The rear half of an indoor delivery robot's base needs a cover, 2,000 a year. Millimetres from the floor under the robot's centre; X forward, Z up.

- Between the bumper's top (z 80, reaching x -292 and y ±255) and a sensor's view, which starts at z 256.
- Meets the front cover near x 0, with a 0.8 gap.
- Rests on a lid whose top is at z 251 and which reaches x -172, y ±186.
- Two M4 pillars end at (-195, ±143), z 244. Screws are driven from above, with a hex key in the gap under the robot's body, which starts at z 281, and must be hidden.
- Clears a 22 post at (-225, 0) and a 40 duct at (-185, 0).
- Four rubber buffers, 25 across, stand behind its foot at (-89, ±229) and (-252, ±122), z 84 to 94.
- Openings at the back: contact block 92 wide, 46 high (90.7 by 44.7 at its face), at y 0, z 116, its face at x -285.5; switch 21 wide, 15 high, at y 48, z 180; 50 fan at y -38, z 180; corner switch, same size but upright, at (-221, -168), z 190, facing outward, 42 degrees from -X toward -Y.
- Must come off rearward with the robot standing complete.

Two thousand curved covers a year suit a mould, and ABS takes the knocks of trolleys and shoes. The foot squeezes the four rubber buffers by up to 0.8 mm, so they back it from the start. The wall is 3 mm. The sides lean in by 8 mm over 146 mm of height, which gives the mould about 3 degrees.

The contact block stands in its window, which runs along X so that the shell can leave rearward. Both switches end behind the skin; their openings and the fan's run along X too, so that one slide of the mould can form them all. The contact window leaves about 2 mm round the block. Five slots, about 4 mm high, let the fan breathe and keep fingers out.

The flat roof ends at 254 and its inner edge laps about 4 mm over the lid, which carries it. It is cut away round post and duct. Each screw sits in a well with a 3 mm floor on its pillar; an 18 mm recess above takes a plug that hides it. The holes are 5 mm for M4, since the wells stray as the plastic shrinks. The seam leans 0.6 degrees, for draft.

CAD program (CadQuery, mm):

```python
"""Rear shell."""

import math
import cadquery as cq

FULLNESS = 0.72  # of the rounded oblong that a row (height, half length, half width) describes; an ellipse has 0.55
WALL = 3
SEAM = 0.8
WELL_FLOOR = 3
SHELL_HOLE = 5  # for M4; the wells stray 0.8 from each other as the shell shrinks
BASE_FOOT, BASE_KNEE, BASE_TOP = (82, 287, 250), (228, 279, 242), 254
BASE_WELLS = [(x, y) for x in (195, -195) for y in (143, -143)]
PLUG_D = 18
PLUG_DEEP = 2
SEAM_LEAN = 0.6  # the base parts into two halves; the seam leans by their draft
CONTACT_Z = 116
FAN_AT, SWITCH_AT = (-38, 180), (48, 180)  # y and z at the back
PUSH_AT = (-221, -168)
PUSH_Z = 190
LIDAR_X, LIDAR_D = 170, 52
NECK_D = 22
NECK_SPOTS = [(156, 170), (156, -170), (-225, 0)]
DUCT_X = -185
DUCT_D = 40
PLATE = 4
DECK_Z = 220
DECK_TOP = DECK_Z + PLATE
BASE_WELL_Z = DECK_TOP + 20
BLOCK = (46, 92, 25)


def slope(length, angle):
    return length * math.tan(math.radians(angle))


def grown(size, by):
    return size[0] + 2 * by, size[1] + 2 * by


def quarter(a, b):
    return [(a, 0), (a, b * FULLNESS), (a * FULLNESS, b), (0, b)]


def oblong(z, a, b):
    """The rounded oblong of one row."""
    edges = [
        cq.Edge.makeBezier([cq.Vector(x, y, z) for x, y in quarter(i * a, j * b)[:: i * j]])
        for i, j in ((1, 1), (-1, 1), (-1, -1), (1, -1))
    ]
    # the four quarters join into one smooth edge
    return cq.Face.makeFromWires(cq.Wire.assembleEdges(edges)).clean().outerWire()


def inset(row, by):
    return row[0], row[1] - by, row[2] - by


def row_at(low, high, z):
    return tuple(p + (q - p) * (z - low[0]) / (high[0] - low[0]) for p, q in zip(low, high))


def domed(foot, knee, top, roll):
    """A tapered body from row foot to row knee, whose shoulder rolls inward to a flat at height top."""
    turns = [math.radians(t) for t in (5, 25, 45, 65, 85)]
    rise = [(math.sin(t) - math.sin(turns[0])) / (math.sin(turns[-1]) - math.sin(turns[0])) for t in turns]
    rows = [inset((knee[0] + (top - knee[0]) * up, *knee[1:]), roll * (1 - back)) for up, back in zip(rise, rise[::-1])]
    body = cq.Workplane(obj=cq.Solid.makeLoft([oblong(*foot), oblong(*knee)]))
    shoulder = cq.Workplane(obj=cq.Solid.makeLoft([oblong(*row) for row in rows]))
    return body.union(shoulder)


def domed_room(foot, knee, top, roll, wall=WALL):
    """The room inside such a body, open past its foot."""
    return domed(inset(row_at(foot, knee, foot[0] - 1), wall), inset(knee, wall), top - WALL, roll - wall)


def pegs(spots, d, low, high, draft=0):
    """Round pegs of diameter d at low that widen toward high."""
    places = cq.Workplane("XY", origin=(0, 0, low)).pushPoints(spots)
    if draft:
        cone = cq.Solid.makeCone(d / 2, d / 2 + slope(high - low, draft), high - low)
        return places.eachpoint(lambda loc: cone.moved(loc))
    return places.circle(d / 2).extrude(high - low)


def window(plane, size, radius, deep, draft=0):
    """A rounded window that widens away from its plane."""
    outline = cq.Sketch().rect(*size).vertices().fillet(radius)
    return cq.Workplane(plane).placeSketch(outline).extrude(deep, taper=-draft)


def facing_back(x, y, z):
    """An upright plane that looks along -X; its own x points down."""
    return cq.Plane(origin=(x, y, z), xDir=(0, 0, -1), normal=(-1, 0, 0))


def lid_opening():
    """The opening that the lid closes."""
    outline = cq.Sketch().rect(*[2 * v + NECK_D + 2 * SEAM for v in NECK_SPOTS[0]]).vertices().fillet(NECK_D / 2 + SEAM)
    opening = cq.Workplane("XY", origin=(0, 0, BASE_TOP)).placeSketch(outline).extrude(-WALL - 1)
    for x, d in ((NECK_SPOTS[2][0], NECK_D), (LIDAR_X, LIDAR_D), (DUCT_X, DUCT_D)):
        width = d + 2 * SEAM
        opening = opening.union(
            cq.Workplane("XY", origin=(x / 2, 0, BASE_TOP)).slot2D(abs(x) + width, width).extrude(-WALL - 1)
        )
    return opening


def base_forms():
    """The rear half of the base. A long hex key reaches its two screws through the gap above the base; it then slides off along X."""
    roll = BASE_TOP - BASE_KNEE[0]
    seam = cq.Plane(origin=(-SEAM / 2, 0, BASE_FOOT[0] - 1), xDir=(0, 1, 0), normal=(-1, 0, slope(1, SEAM_LEAN)))
    outside = (
        domed(BASE_FOOT, BASE_KNEE, BASE_TOP, roll)
        .cut(pegs(BASE_WELLS, PLUG_D - 3, BASE_WELL_Z + WELL_FLOOR, BASE_TOP, 1))
        .cut(pegs(BASE_WELLS, SHELL_HOLE, DECK_Z, BASE_TOP))
        .cut(pegs(BASE_WELLS, PLUG_D, BASE_TOP - PLUG_DEEP, BASE_TOP))
        .cut(lid_opening())
        .intersect(cq.Workplane(seam).rect(1200, 1200).extrude(600))
    )
    room = domed_room(BASE_FOOT, BASE_KNEE, BASE_TOP, roll).cut(pegs(BASE_WELLS, PLUG_D + 2, BASE_WELL_Z, BASE_TOP, 5))
    return outside, room


def base_ports():
    """The openings of that half."""
    start, deep = BASE_KNEE[1] - 14, 80
    return [
        window(facing_back(-start, 0, CONTACT_Z), grown(BLOCK, 1), 5, deep, 1),
        window(facing_back(-start, *SWITCH_AT), (24, 30), 4, deep, 1),
        window(facing_back(PUSH_AT[0] + 20, PUSH_AT[1] - 6, PUSH_Z), (26, 20), 4, start + deep + PUSH_AT[0] + 20, 1),
        *(window(facing_back(-start, FAN_AT[0], FAN_AT[1] + 8 * k), (3.5, 46), 1.5, deep, 1) for k in range(-2, 3)),
    ]


outside, room = base_forms()
shell = outside.cut(room)
for port in base_ports():
    shell = shell.cut(port)

result = shell
```
